- Holds a stainless guide tube, 42 mm outside, centred and square in the root of a robot's forearm, and earths it there. The tube turns with the forearm.
- Datum: the root's bare machined face, on the tube's axis. The face lies in a round recess of 90 mm. A 56 mm bore in its middle lets the tube and its leads through.
- The tube runs from 233 mm behind the datum to 24 mm in front.
- On the face stand eight screw heads, 10 mm across and 6 mm high, on a 68 mm circle, the first at 22.5°. Between them are four M4 threads on a 74 mm circle, the first at 45°.
- Four leads lie along the tube: 6 mm thick at 90° and 180°, 5 mm at 0° and 135°. All angles run anticlockwise, seen from the front.
- A flat rubber disc is clamped against its front.
- Side load from the torch cable's drag. Quantity: 300 a year.

The tube is stainless, so I make the flange of 304 too and weld the two together from behind. The weld also carries the earth to the bare face.

It is a laser-cut disc of 89.7 mm, which the 90 mm recess centres, with a 42.1 mm bore for the tube. The thickness is 6 mm, the height of the screw heads. They stand in eight 11 mm holes and end flush, so the rubber disc in front lies flat.

The four leads pass in notches that open into the bore, because the leads lie against the tube. Each notch is 3 mm wider than its lead, so nothing chafes on steel. The notches fall between the screw heads, with almost 5 mm of metal left. Four 4.5 mm holes take the M4 screws. The screw holes are drilled in a jig.

CAD program (OpenSCAD, mm):

```openscad
// Tube flange. Welded to the guide tube from behind; it lies on the root's bare spot face, round the heads of the root's screws.
// That face is at z = 321 here, and z runs forward along the tube's axis.

$fn = 192;

M4_CLEARANCE = 4.5;
M6_CAP_HEAD = 10;  // ISO 4762
GUIDE_D = 42;
ROOT_WALL = 321;
TUBE_FLANGE_D = 90;
TUBE_FLANGE_THICK = 6;
TUBE_FLANGE_PLAY = 0.3;  // it pilots in the root's spot face
POWER_LEAD_D = 6;
ENCODER_LEAD_D = 5;
BULKHEAD_WAYS = [  // each lead's diameter, and the angle of its notch
    [POWER_LEAD_D, 180],
    [ENCODER_LEAD_D, 135],
    [POWER_LEAD_D, 90],
    [ENCODER_LEAD_D, 0],
];

// The radius at which a lead lies on the guide tube.
function on_tube(lead_d) = (GUIDE_D + lead_d) / 2 + 0.1;

module circle_of(pcd, count, first = 0) {
    for (k = [0 : count - 1])
        rotate(first + 360 * k / count)
            translate([pcd / 2, 0])
                children();
}

// A disc on the guide tube, with a notch for each of the wrist's leads.
module notched_disc(d, bore, play) {
    difference() {
        circle(d = d);
        circle(d = bore);
        for (way = BULKHEAD_WAYS)
            rotate(way[1])
                hull() {
                    circle(d = way[0] + play);
                    translate([on_tube(way[0]), 0])
                        circle(d = way[0] + play);
                }
    }
}

translate([0, 0, ROOT_WALL])
    linear_extrude(TUBE_FLANGE_THICK)
        difference() {
            notched_disc(TUBE_FLANGE_D - TUBE_FLANGE_PLAY, GUIDE_D + 0.1, 3);
            // root bolts' heads
            circle_of(68, 8, 22.5) circle(d = M6_CAP_HEAD + 1);
            // bulkhead bolts
            circle_of(74, 4, 45) circle(d = M4_CLEARANCE);
        }
```
